- Body of a 480 g folding quadcopter; 20,000 a year, used outdoors. Datum: x right as seen facing the nose, y to tail, z up from floor.
- Arms turn about vertical axes at (±35.5, -30.7) and (±32, 31.2). Knuckles, 16.6 across and 12 high, start at z 47.5 and 19.5; they swing 119° back or forward from 28° ahead and 30° behind square, onto stops.
- Hinge cartridges enter from below: body 9.2, two 1.4 screws 7.2 fore and aft, pin head 5.0 reaching 2.3 above the knuckle. A landing puts 164 N sideways on the head.
- Battery, 38 x 32, slides in from the tail to y -31, centred at z 40.2. The hooks of its two latches reach out to x ±20.6 and catch behind the sides of the bay's mouth at y 56.
- Screwed on: top shell z 63, its screw bosses meeting the frame at z 61 (±25.5, -60), (±11, 65); belly cover z 15.5, its screw bosses at z 14 (±9, -37), (±15, 50); deck z 57.4 (±22.2, -21), (±22.2, 20.5); camera bracket z 61 (±23, -52), (±22.3, -70); contacts z 37.6 (±9, -37); video board z 19.3 (±17.5, -14), (±17.5, 30).
- MicroSD card: right flank, y 5.5, z 20.1. Wires enter at each hinge; the boards need air.
- A clear lamp strip drops into a dovetail in the nose, z 59 to 63. The camera's gimbal hangs through the nose's floor. Two wire guards, 0.5 thick from x ±19.3 outward, wall the rear wires off from the battery; each stands on two tabs, 3.5 long, in the bay's floor at y 27 and 46.

One moulding ties hinges and battery bay together, so their positions don't depend on screwed joints. PC-ABS is tough enough for landings and takes thread-forming screws. The shape is a flared tray on a deep belly, with 1.2 mm walls.

Each hinge sits between two lugs: 3.85 mm thick below, half of it relieved by 0.4 mm, and 3.35 mm above. That is at the knuckle's inner edge; the slide's draft thins them outward. The landing load of 164 N on the pin head, over 5 x 1.76 mm in the upper lug, averages 19 MPa. Ribs, gussets and thicker flank pads carry the lugs' load into the walls and the bay's floor.

A slide on each flank forms the gaps between the lugs, the twelve vents, the wire slots and the card slot. Core pins form the cartridge holes. The battery bay's mouth is 38.4 mm wide at its floor and widens upward with the draft. Two ribs stop the pack, so its contacts don't take the push.

The part in CadQuery (millimetres):

```python
"""Frame."""

import math
import cadquery as cq

WALL = 1.2
DRAFT = 1.0
DEEP_DRAFT = 0.6  # ribs, bosses, bores and slides
SHUT_DRAFT = 3.0  # edges of windows and notches, where the mould's halves shut on each other
INSIDE_R = WALL / 2  # inside corners between walls
PILOT_D = 1.35
CLEAR_D = 1.9
FINE_PILOT_D = 1.1
BOSS_D, WELL_D = 3.6, 3.8  # screw boss, and the well for a screw's head
PILOT_SPARE = 0.6  # pilot hole beyond the screw's tip
RIM_Z = 63.0  # seam between shell and frame
RIM_HALF = [(0, -89.9, 120), (23.7, -87.7, 17), (30.9, -64.5, 70), (32.9, -44.3, 4), (27.6, -38.6, 3),
            (29.1, -12, 300), (27.1, 19, 200), (23.9, 40.3, 2.5), (26.4, 46.7, 3), (18.2, 74.6, 9), (0, 75.8, 120)]
SHELL_SCREWS = [(25.5, -60), (-25.5, -60), (11, 65), (-11, 65)]
SHELL_BOSS_Z = RIM_Z - 2
KEEL_Z = 47.0  # underside of the nose
KEEL_HALF = [(0, -80, 80), (17, -78.3, 11), (22.3, -62, 50), (23.6, -47.5, 3), (14, -38, 3),
             (17, -12, 200), (17, 19, 200), (16.5, 40.3, 2.5), (18.5, 46.7, 3), (12, 68, 7), (0, 68.8, 80)]
BELLY_Z = 15.5  # seam between frame and bottom cover
BELLY_FRONT, BELLY_REAR = -42.0, 57.0
BELLY_HALF = [(23.3, BELLY_FRONT, 5), (24, -8, 300), (22.6, BELLY_REAR, 1.8)]
BAY_FLOOR, BAY_ROOF, BAY_HALF = 24.0, 56.4, 19.2  # battery bay
BAY_RIBS = [(19.45, -21), (20.2, 20.5), (20.2, 51.4)]  # their edges: the first guides the pack, the others back the wire guard
STOP_RIB_T = 1.6  # from each contact post to the belly's front wall and back to the pack, which stops on it
GUARD_X = 19.3
GUARD_T = 0.5
GUARD_TABS, GUARD_TAB, GUARD_PLAY = (27, 46), 3.5, 0.1  # they stand in slots of the bay's floor
JAMB_W, JAMB_FOOT = 1.3, (BELLY_REAR + 0.1, BAY_FLOOR - 2)  # a bead on each side of the bay's mouth leans out from there (y, z) to the tail
GIMBAL_GAP_HALF = [(9, -83.6, 6), (19.6, -78.5, 4), (19.6, -44.2, 4)]
VENT_GROUPS, VENT_PITCH, VENT_SIZE, VENT_Z, VENT_LEAN = (-10.3, 2.2), 3.2, (1.6, 9), 39.0, 25
FLANK_X = 22.0  # the slide's core for the card slot reaches in to here, those for the vents 0.2 less
CARD_Y, CARD_SLOT = 5.5, (12.4, 2.0)  # takes a microSD card, 11 x 1
FINGER_NOTCH = (10.0, 5.0, 2.2)  # round the card's edge: width, height, corner
LUG_PAD = (21.5, 13.0, 8.0)  # thicker flank behind each rear hinge: inner face, half length, height over the lug
GUSSET_X, GUSSET_Y, RIB_T = 12.5, -41.8, 2.0  # from the belly's front wall up to each front hinge
RIM_PAD_X = 24.3  # thicker rim behind each front hinge
BELLY_RIBS, BELLY_RIB_X = (19.5, 24, 35.5, 41), 9.0  # from each rear hinge into the bay's floor
DUCT = (12.5, 20, -40, -32.5)  # cable way through the bay's floor
STRIP_HALF = 14.0
STRIP_Z = 59.0
DECK_Z = 57.4
DECK_SCREWS = [(x, y) for y in (-21, 20.5) for x in (22.2, -22.2)]  # the deck ties the flanks together at the hinges
CONTACT_SCREWS = [(9, -37), (-9, -37)]
COVER_BOSS_Z = 14.0
COVER_SCREWS = CONTACT_SCREWS + [(15, 50), (-15, 50)]
VIDEO_Z = 18.3
VIDEO_SCREWS = [(x, y) for y in (-14, 30) for x in (17.5, -17.5)]
BOARD_T = 1.0
FRONT_PIVOT, REAR_PIVOT = (35.5, -30.7, 47.5), (32.0, 31.2, 19.5)
LUG_REACH, LUG_HALF, LUG_TAPER, LUG_CORNER, LUG_EDGE = 8.7, 9.2, 8.5, 4.5, 1.3
LUG_ROOT_X = 20.5
KNUCKLE_R, KNUCKLE_H, LUG_PLAY = 8.3, 12.0, 0.15
LUG_BOTTOM, LUG_TOP = -4.0, RIM_Z - FRONT_PIVOT[2]
HOUSING_D = 11.0
HINGE_PLAY = 0.06
STOP_HALF, STOP_H = 1.8, 4.2
GATE_RELIEF = 0.4  # half of each lower lug's face lies so much deeper, where the stub of the arm's gate sweeps over it
WIRE_SLOT = (-5.5, 5.5, 4.7, 10.8)  # along the flank, and high
PIN_HEAD_D, PIN_TOP = 5.0, 14.3  # the arm's upper bearing, which runs on into the upper lug
PIN_HOLE_D, PIN_HOLE_TOP = PIN_HEAD_D + HINGE_PLAY / 2, PIN_TOP + 0.1
CAM_D = 9.2
CAM_EAR = 7.2
GIMBAL_AT = (0, -70.0, 29.0)
SMALL_H = 6.0
LINK_T = 1.8
YAW_LINK_Z = 17.0
PLATE_Z = YAW_LINK_Z + LINK_T + SMALL_H
DAMPER_H = 6.0
BRACKET_Z = PLATE_Z + WALL + DAMPER_H
BRACKET_SCREWS = [(23, 18), (-23, 18), (22.3, 0), (-22.3, 0)]
BATTERY_Z = 40.2
BATTERY_FRONT = -31.0
CONTACT = (14.0, 5.2)
SIDES = (1, -1)


def slope(degrees):
    return math.tan(math.radians(degrees))


def whole(half):
    """The corners of a symmetric outline, from those of its right half."""
    return half + [(-x, y, r) for x, y, r in reversed(half) if x]


def rect(x0, x1, y0, y1, r=0.0):
    (x0, x1), (y0, y1) = sorted((x0, x1)), sorted((y0, y1))
    return [(x0, y0, r), (x1, y0, r), (x1, y1, r), (x0, y1, r)]


def pad(x, y, width, length, r=0.0):
    return rect(x - width / 2, x + width / 2, y - length / 2, y + length / 2, r)


def outline(corners, z, inset=0.0):
    """The wire at height z through corners (x, y) or (x, y, radius), moved in by inset."""
    area = sum(a[0] * b[1] - b[0] * a[1] for a, b in zip(corners, corners[1:] + corners[:1]))
    corners = corners if area > 0 else corners[::-1]
    points, runs = [cq.Vector(c[0], c[1], z) for c in corners], []
    for k, corner in enumerate(corners):
        come, go = (points[k] - points[k - 1]).normalized(), (points[(k + 1) % len(points)] - points[k]).normalized()
        turn = math.atan2(come.cross(go).z, come.dot(go))
        inward = cq.Vector(-(come + go).y, (come + go).x, 0).normalized()
        tip = points[k] + inward * (inset / math.cos(turn / 2))
        if len(corner) > 2 and corner[2]:
            radius = max(corner[2] - inset * math.copysign(1, turn), 0.25)
            reach, rise = radius * math.tan(abs(turn) / 2), math.copysign(radius / math.cos(turn / 2) - radius, turn)
            runs.append([tip - come * reach, tip + inward * rise, tip + go * reach])
        else:
            runs.append([tip])
    edges = []
    for run, following in zip(runs, runs[1:] + runs[:1]):
        edges += [cq.Edge.makeThreePointArc(*run)] if len(run) > 1 else []
        edges += [cq.Edge.makeLine(run[-1], following[0])] if (run[-1] - following[0]).Length > 1e-6 else []
    return cq.Wire.assembleEdges(edges)


def prism(corners, z0, z1, draft=0.0, inset=0.0, on=cq.Location()):
    """Extrudes an outline from z0 to z1; it narrows on the way by the draft."""
    near = outline(corners, z0, inset)
    if draft:
        far = inset + abs(z1 - z0) * slope(draft)
        solid = cq.Solid.makeLoft([near, outline(corners, z1, far)], True)
    else:
        solid = cq.Solid.extrudeLinear(near, [], cq.Vector(0, 0, z1 - z0))
    return cq.Workplane(obj=solid.moved(on))


def pins(places, z0, z1, d, draft=0.0):
    """Round bosses or holes, d across at z1 and wider toward z0 by the draft."""
    if not draft:
        return cq.Workplane("XY", origin=(0, 0, z0)).pushPoints(places).circle(d / 2).extrude(z1 - z0)
    height = abs(z1 - z0)
    root = d / 2 + height * slope(draft)
    cones = [cq.Solid.makeCone(root, d / 2, height, cq.Vector(x, y, z0), cq.Vector(0, 0, math.copysign(1, z1 - z0)))
             for x, y in places]
    return cq.Workplane(obj=cq.Compound.makeCompound(cones))


RIM = whole(RIM_HALF)
KEEL = whole(KEEL_HALF)
BELLY = whole(BELLY_HALF)
NOSE_BOSSES = [(x, y + GIMBAL_AT[1]) for x, y in BRACKET_SCREWS]
PIVOTS = [(s * x, y, z) for x, y, z in (FRONT_PIVOT, REAR_PIVOT) for s in SIDES]
NOSE_Y = -89.4


def flare(z):
    """The frame's outline at height z, between the rim and the keel."""
    down = (RIM_Z - z) / (RIM_Z - KEEL_Z)
    share = 0.12 * down + 0.88 * down ** 2
    return [tuple(a + (b - a) * share for a, b in zip(top, bottom)) for top, bottom in zip(RIM, KEEL)]


def hull(inset=0.0):
    """The frame as a solid: a flared tray on a deep belly. With an inset, the room above the bay's floor."""
    levels = [KEEL_Z + (RIM_Z - KEEL_Z) * k / 4 for k in range(5)]
    floor = BAY_FLOOR - WALL + inset if inset else BELLY_Z
    solid = cq.Workplane(obj=cq.Solid.makeLoft([outline(flare(z), z + inset / 2, inset) for z in levels]))
    solid = solid.cut(prism(rect(-40, 40, BELLY_REAR - 2 - inset, 90), KEEL_Z - 1, BAY_ROOF + inset))
    if inset:
        solid = solid.cut(prism(rect(-50, 50, -100, 100), KEEL_Z - 1, KEEL_Z + inset))
    solid = solid.union(prism(BELLY, floor, RIM_Z - 3 + 2 * inset, -DRAFT, inset - (floor - BELLY_Z) * slope(DRAFT)))
    if inset:
        solid = solid.faces("<Z").edges().fillet(INSIDE_R)
    return solid


def flank(side):
    """A plane through the middle of the craft, facing that side; a sketch's x runs along side * y."""
    return cq.Location(cq.Plane(origin=(0, 0, 0), xDir=(0, side, 0), normal=(side, 0, 0)))


def lug_plan(x, y):
    side, root = math.copysign(1, x), LUG_HALF + (abs(x) + LUG_REACH - LUG_ROOT_X) * slope(LUG_TAPER)
    return [(side * LUG_ROOT_X, y - root), (x + side * LUG_REACH, y - LUG_HALF, LUG_CORNER),
            (x + side * LUG_REACH, y + LUG_HALF, LUG_CORNER), (side * LUG_ROOT_X, y + root)]


def lugs(x, y, z):
    """The upper and the lower lug of one hinge, with the arm's stop between them."""
    side = math.copysign(1, x)

    def outer(edge):
        return abs(edge.Center().x) > LUG_ROOT_X + 0.1

    pair = prism(lug_plan(x, y), z + LUG_BOTTOM, z + LUG_TOP)
    pair = pair.faces(">Z").edges().filter(outer).fillet(LUG_EDGE)
    pair = pair.faces("<Z").edges().filter(outer).fillet(LUG_EDGE / 2)
    if z < KEEL_Z:  # the rear lug's top is formed by a slide and falls away from the body
        top = rect(side * y - 20, side * y + 20, z + LUG_TOP + 0.01, z + LUG_TOP + 9)
        pair = pair.cut(prism(top, LUG_ROOT_X - 1, 50, -DEEP_DRAFT, on=flank(side)))
    gap = rect(side * y - 20, side * y + 20, z - LUG_PLAY, z + KNUCKLE_H + LUG_PLAY)
    relief = rect(side * y, side * (y + math.copysign(20, y)), z - LUG_PLAY - GATE_RELIEF, z + 1)
    for opening in (gap, relief):
        inset = (abs(x) - KNUCKLE_R - LUG_ROOT_X + 1) * slope(DEEP_DRAFT)
        pair = pair.cut(prism(opening, LUG_ROOT_X - 1, 50, -DEEP_DRAFT, inset, flank(side)))
    stop = [(side * y + way * (STOP_HALF - up * slope(SHUT_DRAFT)), z + up) for way, up in ((-1, -1), (1, -1), (1, STOP_H), (-1, STOP_H))]
    return pair.union(prism(stop, abs(x) - HOUSING_D / 2 - 0.3, LUG_ROOT_X, -DEEP_DRAFT, on=flank(side)))


def flank_holes(side):
    """Vents, wire slots and the card slot of one flank."""
    holes = cq.Workplane()
    for _, y, z in (FRONT_PIVOT, REAR_PIVOT):
        slot = rect(side * y + WIRE_SLOT[0], side * y + WIRE_SLOT[1], z + WIRE_SLOT[2], z + WIRE_SLOT[3], 1)
        holes = holes.add(prism(slot, LUG_PAD[0] - 0.3, 29, -DEEP_DRAFT, on=flank(side)))
    for group in VENT_GROUPS:
        for k in (-1, 0, 1):
            at = (flank(side) * cq.Location((side * (group + k * VENT_PITCH), VENT_Z, 0))
                  * cq.Location((0, 0, 0), (0, 0, 1), -side * VENT_LEAN))
            holes = holes.add(prism(pad(0, 0, *VENT_SIZE, VENT_SIZE[0] / 2), FLANK_X + 0.2, 26, on=at))
    if side > 0:
        for size in ((*CARD_SLOT, 0.6), FINGER_NOTCH):
            holes = holes.add(prism(pad(CARD_Y, VIDEO_Z + BOARD_T + 0.8, *size), FLANK_X, 26, on=flank(side)))
    return holes.combine()


def strip_notch():
    """The nose strip's dovetail, wider inside."""
    return whole([(STRIP_HALF - 2, NOSE_Y - 1, 0), (STRIP_HALF + 2, NOSE_Y + 6, 0)])


def bay_mouth(half, front, z0, z1):
    """A block in the battery bay's mouth, from y = front back to the leaning face of the jambs."""
    def level(z):
        wide, rear = half + (z - BAY_FLOOR) * slope(DEEP_DRAFT), JAMB_FOOT[0] + (z - JAMB_FOOT[1]) * slope(SHUT_DRAFT)
        return outline(rect(-wide, wide, front - (z - z0) * slope(DEEP_DRAFT), rear), z)

    return cq.Workplane(obj=cq.Solid.makeLoft([level(z0), level(z1)], True))


nose_top, contact_z = GIMBAL_AT[2] + BRACKET_Z, BATTERY_Z - CONTACT[1] / 2
bosses = (
    pins(SHELL_SCREWS, KEEL_Z, SHELL_BOSS_Z, WELL_D + 2.2, DRAFT)
    .union(pins(NOSE_BOSSES, KEEL_Z, nose_top, BOSS_D, DEEP_DRAFT))
    .union(pins(DECK_SCREWS, BAY_FLOOR - 1, DECK_Z, BOSS_D - 0.2, DEEP_DRAFT))
    .union(pins(CONTACT_SCREWS, BAY_FLOOR - 1, contact_z, BOSS_D, DEEP_DRAFT))
)
for side in SIDES:
    (face, half, over), (x, y, z) = LUG_PAD, REAR_PIVOT
    bosses = bosses.union(prism(rect(side * face, side * x, y - half, y + half), z + LUG_TOP + over, BAY_FLOOR - 1, -DEEP_DRAFT))
    bosses = bosses.union(prism(rect(side * GUSSET_X, side * FRONT_PIVOT[0], GUSSET_Y - RIB_T / 2, GUSSET_Y + RIB_T / 2), RIM_Z - 1, BAY_FLOOR - 1, -DEEP_DRAFT))
    for x, y in BAY_RIBS:
        bosses = bosses.union(prism(rect(side * x, side * FRONT_PIVOT[0], y - WALL / 2, y + WALL / 2), DECK_Z, BAY_FLOOR - 1, -DEEP_DRAFT))
    x = side * CONTACT_SCREWS[0][0]
    bosses = bosses.union(prism(rect(x - STOP_RIB_T / 2, x + STOP_RIB_T / 2, BELLY_FRONT - 1, BATTERY_FRONT + 0.03), contact_z, BAY_FLOOR - 1, -DEEP_DRAFT))
    x, y = DECK_SCREWS[0]
    bosses = bosses.union(prism(rect(side * x, side * FRONT_PIVOT[0], y - 1.5, y + 1.5), DECK_Z, KEEL_Z, -DEEP_DRAFT))
    bosses = bosses.union(prism(rect(side * RIM_PAD_X, side * FRONT_PIVOT[0], GUSSET_Y, y + 3), RIM_Z - 0.5, KEEL_Z, -DEEP_DRAFT))
room = hull(WALL).cut(bosses)

# room for the video board
belly = prism(BELLY, BELLY_Z, BAY_FLOOR - WALL, DEEP_DRAFT, WALL - 0.05)
for side in SIDES:
    for y in BELLY_RIBS:
        rib = rect(side * BELLY_RIB_X, side * REAR_PIVOT[0], y - RIB_T / 2, y + RIB_T / 2, 0.8)
        belly = belly.cut(prism(rib, BAY_FLOOR, VIDEO_Z + BOARD_T + 0.3, DEEP_DRAFT))
belly = belly.faces(">Z").edges().fillet(INSIDE_R)
belly = belly.cut(pins(VIDEO_SCREWS, BAY_FLOOR, VIDEO_Z + BOARD_T, BOSS_D, DEEP_DRAFT))

# for the battery, the gimbal, the nose strip, cables and air
openings = (
    bay_mouth(BAY_HALF, BELLY_REAR - 3, BAY_FLOOR, RIM_Z - 4)
    .union(prism(whole(GIMBAL_GAP_HALF), KEEL_Z - 1, RIM_Z - 5, -SHUT_DRAFT))
    .union(prism(strip_notch(), STRIP_Z, RIM_Z, -SHUT_DRAFT))
)
for side in SIDES:
    openings = openings.union(prism(rect(side * DUCT[0], side * DUCT[1], *DUCT[2:], 2), BAY_FLOOR - 2, BAY_FLOOR))
    for y in GUARD_TABS:
        tab = pad(side * (GUARD_X + GUARD_T / 2), y, GUARD_T, GUARD_TAB)
        openings = openings.union(prism(tab, BAY_FLOOR - WALL, BAY_FLOOR, inset=-GUARD_PLAY))
    openings = openings.union(flank_holes(side))

# for screws, and for the cartridges, which go in through the lower lugs and seat in the upper
holes = pins(SHELL_SCREWS, KEEL_Z - 1, SHELL_BOSS_Z - WALL, WELL_D, DRAFT)
holes = holes.union(pins(SHELL_SCREWS, SHELL_BOSS_Z - WALL, SHELL_BOSS_Z, CLEAR_D))
for places, mouth, way in ((NOSE_BOSSES, nose_top, -1), (DECK_SCREWS, DECK_Z, -1), (CONTACT_SCREWS, contact_z, -1), (COVER_SCREWS, COVER_BOSS_Z, 1)):
    holes = holes.union(pins(places, mouth, mouth + way * (5 - WALL + PILOT_SPARE), PILOT_D))
holes = holes.union(pins(VIDEO_SCREWS, VIDEO_Z, BAY_FLOOR, PILOT_D))
for x, y, z in PIVOTS:
    holes = holes.union(pins([(x, y)], z + LUG_BOTTOM, z, CAM_D + HINGE_PLAY, DEEP_DRAFT))
    holes = holes.union(pins([(x, y + s * CAM_EAR) for s in SIDES], z + LUG_BOTTOM, z, FINE_PILOT_D))
    holes = holes.union(pins([(x, y)], z + KNUCKLE_H, z + PIN_HOLE_TOP, PIN_HOLE_D))

frame = hull()
for pivot in PIVOTS:
    frame = frame.union(lugs(*pivot))
frame = (
    frame.union(bay_mouth(BAY_HALF + JAMB_W, BELLY_REAR - WALL / 2, JAMB_FOOT[1], BAY_ROOF + WALL / 2))
    .cut(room)
    .cut(belly)
    .union(pins(COVER_SCREWS, BAY_FLOOR - WALL, COVER_BOSS_Z, BOSS_D, DEEP_DRAFT))
    .cut(openings)
    .cut(holes)
)

result = frame
```
